Four upright posts carry a conveyor on the steel roof of a vehicle. Each stands on two screws from below, in line across the vehicle, which hold it poorly against rocking along the direction of travel. We need a brace at the foot of each post for that.

The post's inboard face is 80 mm wide and has an 8 mm T-slot up its middle, in which an M8 nut can be set at any height. The roof has an M8 weld nut 26 mm inboard of that face, in line with the slot. Both screws have 13 mm heads and are tightened with a straight hexagon key.

Emergency braking with a full load rocks each post with 12 N m; assume that the brace takes all of it. It is visible and within reach of hands. 800 a year.

A bent angle with one M8 hole in each leg joins roof and slot. I make it from 4 mm S235, 35 mm wide, laser-cut, folded, tumbled to take off the edges and zinc plated.

Both holes lie 26 mm from the outer corner. On the roof that is given; on the post it puts the force at the same lever and keeps the heads apart, so a key reaches each screw. The legs are 42 mm long, which leaves 11.5 mm of steel beyond each hole.

The thickness follows from the rocking. At 26 mm up, 12 N m is 462 N, which bends the corner with 462 x 24 = 11,100 N mm. The section modulus is 35 x 4²/6 = 93 mm³, so the stress is 119 MPa, half of the yield strength. A 3 mm angle would reach about 216 MPa.

CAD program (CadQuery, mm):

```python
"""Foot angle."""

import cadquery as cq

CLEAR = {3: 3.4, 4: 4.5, 5: 5.5, 6: 6.6, 8: 9}  # ISO 273 clearance holes
FOOT_ANGLE, FOOT_BOLT = (42, 35, 4), 26

leg, w, t = FOOT_ANGLE
r = t  # inner radius of the bend

angle = (
    cq.Workplane("XZ")
    .moveTo(-leg, 0)
    .lineTo(-(r + t), 0)
    .tangentArcPoint((0, r + t), relative=False)
    .lineTo(0, leg)
    .lineTo(-t, leg)
    .lineTo(-t, r + t)
    .tangentArcPoint((-(r + t), t), relative=False)
    .lineTo(-leg, t)
    .close()
    .extrude(w / 2, both=True)
)

foot_hole = cq.Workplane("XY").center(-FOOT_BOLT, 0).circle(CLEAR[8] / 2).extrude(t)
side_hole = cq.Workplane("YZ").center(0, FOOT_BOLT).circle(CLEAR[8] / 2).extrude(-t)

result = angle.cut(foot_hole).cut(side_hole)
```
